- What it does: takes 115 V, 60 Hz and up to 4.2 A in a fanless bench transformer, without pause.
- Core: centre leg 31.75 × 70 mm. Its flux density must stay under 1.4 T at 115 V.
- Bobbin chamber: 21.3 mm high and 13.6 mm deep, round a tube of 35 × 73.3 mm, with 0.7 mm radii in its inner corners. The output winding is beyond the chamber's lower wall.
- A thermal fuse lies on the finished winding, which therefore needs a smooth outside.
- At least 1.5 mm of the chamber's depth stays free, to lengthen the path to the output.
- 2,000 a year.

Flux sets the least number of turns and the chamber sets the most copper. Enamelled wire of 1.18 mm is 1.25 mm over the enamel, so 17 turns fit in a layer of 21.3 mm. Steel fills about 95% of the laminated leg. Eight layers make 136 turns and 1.50 T, over the limit. Nine make 153 turns and 1.34 T, and end on a full layer, which gives the fuse its smooth seat.

Nine layers take 11.25 mm; with tape the winding is 11.7 mm deep and leaves 1.9 mm free. The copper carries 4.2 / 1.094 = 3.8 A/mm². Wire of 1.32 mm would run cooler, but only 15 turns fit in a layer, and the ten layers that the flux limit then asks for would be about 14 mm deep.

The first layer follows the chamber's rounded corners. The coil is machine wound.

The model, in CadQuery:

```python
"""Primary winding."""

from math import cos, radians, tan
import cadquery as cq

TONGUE = 31.75
STACK = 70
LEG = TONGUE / 2
BOBBIN_H = 47.4
BOBBIN_PLAY = 0.15
TUBE_WALL = 1.5
CHEEK = 1.4
CHAMBER_R = 0.7
PRIMARY_H = 21.3
PRIMARY_BUILD = 11.7
PRIMARY_Z = BOBBIN_H / 2 - CHEEK - PRIMARY_H
DRAFT = 0.6
TUBE = (LEG + BOBBIN_PLAY + TUBE_WALL, STACK / 2 + BOBBIN_PLAY + TUBE_WALL)
CROWN = TUBE[1] + TUBE[0] * tan(radians(DRAFT))


def coil(build):
    """The bobbin's tube with so much wound on it; front and back are crowned, for draft."""
    x = TUBE[0] + build
    crown = CROWN + build / cos(radians(DRAFT))
    y = crown - x * tan(radians(DRAFT))
    return (
        cq.Workplane("XY", origin=(0, 0, PRIMARY_Z))
        .polyline([(x, -y), (x, y), (0, crown), (-x, y), (-x, -y), (0, -crown)])
        .close()
        .extrude(PRIMARY_H)
        .edges("|Z and (>X or <X)")
        .fillet(TUBE_WALL + build)
    )


room = coil(PRIMARY_BUILD).cut(coil(0))

# the first layer lies in the chamber's round corners
result = (
    room.faces("|Z")
    .edges(
        cq.selectors.BoxSelector(
            (-TUBE[0] - 1, -CROWN - 1, PRIMARY_Z - 1),
            (TUBE[0] + 1, CROWN + 1, PRIMARY_Z + PRIMARY_H + 1),
        )
    )
    .chamfer(CHAMBER_R)
)
```
